An upright shaft takes the output of a worm gearbox in a dough mixer's base, drives the bowl's chain low down, and carries the rest of the torque to a coupling at its top. It turns at 47 rpm.

Heights are from the lower end of the gearbox's hollow shaft.

- Hollow shaft: 0 to 120, bore 28, one 8 mm keyway.
- Chain sprocket: 120 to 176, bore 28, one 8 mm keyway in line.
- Deck: 38 mm hole at 218 to 222.
- Flange bearing: 409 to 447, bore 30, with a set screw. It is fitted from above after the shaft.
- Coupling hub: 450 to 505, bore 28, two opposite 8 mm keyways.
- Everything on the shaft is to be held axially by M10 x 25 end screws with 6.2 mm of washers.
- The shaft goes in from above.
- Torque: 230 N m from the gearbox, 213 N m at the coupling.
- 1,000 a year.

The bores suggest the shape: 30 mm in the middle, 28 mm at both ends. I start from bright C45 bar of 30 mm, so the bearing's seat needs no turning, and turn only the ends. The shoulders stand at 176 and 450. The bearing slips over the thinner top, and the shaft passes the deck's hole from above.

It is 503 mm long, from 1 to 504. Being 1 mm short at each end, it lets the end washers press on the hollow shaft and the coupling hub, not on the shaft itself. M10 threads 23 mm deep take the screws.

One keyway for a 125 mm key serves both gearbox and sprocket, so they need no separate keys. The coupling's seat is short, so two 40 mm keys share 213 N m at 7.6 kN each. That is the weakest section: counting only the 20 mm core between the keyway floors, the shear stress is 136 MPa, which C45 carries. The shaft is blackened against rust.

The part in CadQuery (millimetres):

```python
"""Drive shaft. z = 0 is its lower end, 1 mm above the lower end of the gearbox's hollow shaft.
The constants give heights from the floor under the mixer, but CHAIN_Z from the deck's top."""

import cadquery as cq

DECK_Z = 282
GEAR_Z = 120
GEAR_HUB = 120
SHAFT_D = 28
KEY_W = 8
KEY_H = 7
KEY_FLOOR = 10
KEY_L, LONG_KEY_L, LONG_KEY_Z = 40, 125, 168
DRIVE_Z = GEAR_Z - GEAR_HUB / 2 + 1
DOG_Z = 510
DOG_L = 55
BORE = 30
CHAIN_Z = -60
PITCH = {3: 0.5, 4: 0.7, 6: 1, 8: 1.25, 10: 1.5, 12: 1.75}


def tapped(body, end, d, depth):
    """A blind thread along z, with its core hole three pitches deeper."""
    return (
        body.faces(end)
        .workplane(origin=(0, 0, 0))
        .cboreHole(d - PITCH[d], d, depth, depth + 3 * PITCH[d])
    )


PINION_TOP = DECK_Z + CHAIN_Z + 14
DRIVE_TOP, DOG_KEY_Z = DOG_Z + DOG_L - 1, DOG_Z + DOG_L / 2


def make_key(z, length):
    return (
        cq.Workplane("YZ", origin=(KEY_FLOOR, 0, z))
        .slot2D(length, KEY_W, 90)
        .extrude(KEY_H)
    )


part = (
    cq.Workplane("XY")
    .circle(SHAFT_D / 2)
    .extrude(DRIVE_TOP - DRIVE_Z)
    .faces("<Z or >Z")
    .edges()
    .chamfer(0.8)
)
seat = (
    cq.Workplane("XY", origin=(0, 0, PINION_TOP - DRIVE_Z))
    .circle(BORE / 2)
    .extrude(DOG_Z - PINION_TOP)
)
part = part.union(seat)

dog_key = make_key(DOG_KEY_Z - DRIVE_Z, KEY_L)
part = (
    part.cut(make_key(LONG_KEY_Z - DRIVE_Z, LONG_KEY_L))
    .cut(dog_key)
    .cut(dog_key.rotate((0, 0, 0), (0, 0, 1), 180))
)

part = tapped(part, "<Z", 10, 23)
part = tapped(part, ">Z", 10, 23)

result = part
```
